- Anchors a 1.6 mm brake wire on one arm of a bicycle caliper, and turns so that the wire always leaves it straight.
- Datum: the upper face of the arm's eye, and the eye's axis. The eye is 6.3 mm thick with a 7.5 mm hole.
- The wire should cross the eye's axis at about 10 mm above the face, square to it.
- A loose plate, 2 mm thick and 12.2 mm wide, presses the wire. Its M5 screw is tightened to 5 N m. The plate's straight heel lies 5.1 mm below the screw's axis, and it must close square and not turn.
- Held below the eye by a 0.7 mm E-clip for a 5 mm groove.
- Wire pull: 800 N.
- Rain and salt; 100,000 a year.

The wire pulls 10.4 mm above the eye, so the stem is bent by 800 N x 10.4 mm = 8.3 N m. At 7.44 mm diameter that is about 206 MPa, which free-cutting steel takes, and the stem keeps 0.06 mm of clearance in the hole.

Above the eye stands a domed body, 12.2 mm across, cut flat through its axis. The wire lies in that flat, in a groove 2 mm wide and 1 mm deep, so its pull crosses the eye's axis. The M5 thread is 3.9 mm below it.

Pressed hard, the wire still stands about 0.3 mm proud. A ledge of that height under the plate's heel keeps the plate square, and the round foot below the ledge stops it turning.

Stem and dome are turned from bar; face, ledge, groove and thread are milled in one further setting, and nickel plating follows.

The part in FreeCAD (millimetres):

```python
"""Clamp swivel."""

import math

import FreeCAD as App
import Part
from FreeCAD import Vector

M5 = 5
EYE_BACK = -16
EYE_FRONT = -22.3
EYE_HOLE = 7.5
SWIVEL_Z = 6.5
SWIVEL_D = 12.2
SWIVEL_FOOT_D = 9.6
SWIVEL_FOOT = 1.2
STEM_D = EYE_HOLE - 0.06
STEM_L = EYE_BACK - EYE_FRONT + 0.2
STEM_END = 1.2
CLIP_GROOVE_D = 5
CLIP_GROOVE_W = 0.8
WIRE_GROOVE_D, WIRE_GROOVE_DEPTH, WIRE_OFFSET = 2, 1, 3.9
LEDGE_W, LEDGE_H = 1.2, 0.3  # carries the plate's heel as high as the flattened wire stands, so that the clamp closes square

SWIVEL_STEM = [(STEM_D / 2 - 0.3, -STEM_L - CLIP_GROOVE_W - STEM_END), (STEM_D / 2, 0.3 - STEM_L - CLIP_GROOVE_W - STEM_END), (STEM_D / 2, 0), (SWIVEL_FOOT_D / 2, 0)]
FLARE = math.atan2((SWIVEL_D - SWIVEL_FOOT_D) / 2, 3.5)  # the foot's slope from the axis
BLEND = 8 * math.tan(FLARE / 2)  # from the corner to the ends of its 8 mm rounding

# a round body about z, drawn as (radius, z)
bottom = Vector(0, 0, SWIVEL_STEM[0][1])
blend_start = Vector(SWIVEL_D / 2 - BLEND * math.sin(FLARE), 0, 3.5 - BLEND * math.cos(FLARE))
blend_mid = Vector(SWIVEL_D / 2 - 8 + 8 * math.cos(FLARE / 2), 0, 3.5 + BLEND - 8 * math.sin(FLARE / 2))
blend_end = Vector(SWIVEL_D / 2, 0, 3.5 + BLEND)
dome_r = SWIVEL_D / 2 - 0.2
dome_start = Vector(SWIVEL_D / 2, 0, SWIVEL_Z + 0.2)
dome_mid = Vector(0.2 + dome_r * math.sqrt(0.5), 0, SWIVEL_Z + 0.2 + dome_r * math.sqrt(0.5))
dome_end = Vector(0.2, 0, SWIVEL_Z + SWIVEL_D / 2)
top = Vector(0, 0, SWIVEL_Z + SWIVEL_D / 2)

profile = Part.Wire([
    Part.makePolygon([bottom, *[Vector(r, 0, z) for r, z in SWIVEL_STEM], blend_start]),
    Part.Arc(blend_start, blend_mid, blend_end).toShape(),
    Part.LineSegment(blend_end, dome_start).toShape(),
    Part.Arc(dome_start, dome_mid, dome_end).toShape(),
    Part.makePolygon([dome_end, top, bottom]),
])
swivel = Part.Face(profile).revolve(Vector(0, 0, 0), Vector(0, 0, 1), 360)

groove_base = Vector(0, 0, -STEM_L - CLIP_GROOVE_W)
clip_groove = Part.makeCylinder(STEM_D, CLIP_GROOVE_W, groove_base).cut(
    Part.makeCylinder(CLIP_GROOVE_D / 2, CLIP_GROOVE_W, groove_base)
)
swivel = swivel.cut(clip_groove)

for y, z in [(-LEDGE_H, SWIVEL_FOOT), (0, SWIVEL_FOOT + LEDGE_W)]:
    front = Part.makeBox(20, 20, 20, Vector(-10, y - 20, z))
    swivel = swivel.cut(front)

screw_hole = Part.makeCylinder(M5 / 2, SWIVEL_D, Vector(0, 0, SWIVEL_Z), Vector(0, 1, 0))
wire_groove = Part.makeCylinder(
    WIRE_GROOVE_D / 2,
    20,
    Vector(-10, WIRE_GROOVE_DEPTH - WIRE_GROOVE_D / 2, SWIVEL_Z + WIRE_OFFSET),
    Vector(1, 0, 0),
)

result = swivel.cut(screw_hole).cut(wire_groove)
Part.show(result)
```
